A diver's glove or a wet hand must be able to tighten this part, which holds an underwater gripper on its arm. Heights are from the top face of the gripper's base. An M6 stud rises 7.4 mm through that face. Round it lie a flat washer, 18 mm across and 1.6 mm thick, and a wave washer, 12 mm across and 0.5 mm thick. The part carries a heat-set M6 insert, 6 mm long, made for an 8 mm hole, which bears on the wave washer. Four screws with 7 mm washers stand at ±22.5 and ±15 mm from the stud and must stay reachable. The fingers close above, so nothing may rise over 13 mm. Hand torque is about 0.5 N m, the water is salt, and 20 are made a year.

At 38 mm across, the knob stays 4.5 mm clear of the screw washers, and 0.5 N m takes 0.5 / 0.019 = 26 N at the rim. Six flutes, 2.7 mm deep, give wet fingers a hold. The top narrows to 27 mm, and the height is 10 mm.

I turn it from PA6 bar, which doesn't corrode, and mill the flutes; 20 a year don't pay for a mould.

A room underneath, 19 mm wide and 1.7 mm deep, takes the washers. Their stack is 2.1 mm when pressed flat, which holds the rim 0.4 mm off the base. A 1.6 mm washer may be 0.2 mm thinner, and in a room 2 mm deep the rim could then land on the base before the wave washer is flat, and take part of the clamping. A depth of 1.7 mm leaves 1.4 + 0.5 - 1.7 = 0.2 mm under the rim even with the thinnest washer. Above the room, the 8 mm insert seat ends 8.8 mm from the rim, 1.8 mm beyond the stud's end, so the stud can't bottom. That leaves a closed top of 1.2 mm.

A V groove, 3 mm wide and 1.5 mm deep, runs across the underside and drains the washer room.

The part in CadQuery (millimetres):

```python
"""Knob."""

import cadquery as cq

KNOB_D, KNOB_TOP_D, KNOB_H, KNOB_SKIRT, KNOB_ROUND = 38, 27, 10, 4, 5
FLUTES, FLUTE_R, FLUTE_DEPTH = 6, 25, 2.7
DRAIN_DEPTH = 1.5
WASHER_ROOM = (19, 1.7)  # the rim stays clear of the base even with the thinnest washer
INSERT_SEAT = 8
INSERT_HOLE = 8.8


def knob_profile():
    """Half of the knob's section; its washers stand 0.4 proud of its rim."""
    return cq.Workplane("XZ").polyline([
        (WASHER_ROOM[0] / 2, 0), (KNOB_D / 2, 0), (KNOB_D / 2, KNOB_SKIRT), (KNOB_TOP_D / 2, KNOB_H), (0, KNOB_H), (0, INSERT_HOLE),
        (INSERT_SEAT / 2, INSERT_HOLE), (INSERT_SEAT / 2, WASHER_ROOM[1]), (WASHER_ROOM[0] / 2, WASHER_ROOM[1]),
    ]).close()


knob = knob_profile().revolve(360, (0, 0, 0), (0, 1, 0))
knob = knob.edges(cq.selectors.RadiusNthSelector(-1)).edges(">Z").fillet(KNOB_ROUND)

flute = cq.Workplane("XY").center(0, KNOB_D / 2 - FLUTE_DEPTH + FLUTE_R).circle(FLUTE_R).extrude(KNOB_H)
for i in range(FLUTES):
    knob = knob.cut(flute.rotate((0, 0, 0), (0, 0, 1), i * 360 / FLUTES))

# drain groove from the washers' room
drain = (
    cq.Workplane("XZ")
    .polyline([(-DRAIN_DEPTH, 0), (DRAIN_DEPTH, 0), (0, DRAIN_DEPTH)])
    .close()
    .extrude(KNOB_D / 2, both=True)
)

result = knob.cut(drain)
```
